Purpose: keep a chain sheave in the middle of its fork, one piece at each side of the bearing.

All widths count from the sheave's mid-plane. The two fork plates have their inner faces at 21 mm. The sheave's faces are at 20 mm and must never rub on the plates. Its bearing is sunk in a 47 mm bore. The inner ring, 25 mm inside and 35 outside, ends at 15 mm; the outer ring with its seals turns, starts just outside 35 mm diameter and ends at 14.5. A fixed pin of 24.94 mm passes through everything.

The chain's pull goes through the pin, so this part sees only the small side force of a chain that runs slightly askew. The fork is painted and works indoors. It is assembled by hand, with the pin pushed in last. 600 a year.

It may touch the ring that stands still and nothing that turns. So its outside is 35 mm, the same as the inner ring, which leaves 6 mm to the sheave's bore and keeps it off the seals.

The width is 5.5 mm. From the ring at 15 it reaches 20.5, half a millimetre short of the plate and half a millimetre beyond the sheave's face. When the sheave drifts to one side, the washer meets the plate first and the sheave still has 0.5 mm left.

A bore of 25.2 mm lets the pin through with 0.26 mm to spare. But the pin comes last, and until then the washer can sink 6 mm in the sheave's bore. So it is lined up with the inner ring by hand and stuck to it with a little grease before the sheave goes into the fork.

5.5 is no common sheet thickness, and both faces should be parallel, so I turn it from free-cutting bar instead of cutting it from plate. It is then tumbled to take off burrs, and zinc plated.

The model, in CadQuery:

```python
"""Sheave washer. Bears on the bearing's inner ring, and keeps the sheave off the fork plate.
z = 0 is one of its two like faces, not the sheave's mid-plane; fitted, it reaches from 15 to 20.5 from there."""

import cadquery as cq

SHEAVE_PIN = 25
SHEAVE_WASHER = (35, 5.5)
WASHER_BORE = SHEAVE_PIN + 0.2


def make_washer(bore, outside, t):
    return cq.Workplane("XY").circle(outside / 2).circle(bore / 2).extrude(t)


result = make_washer(WASHER_BORE, *SHEAVE_WASHER)
```
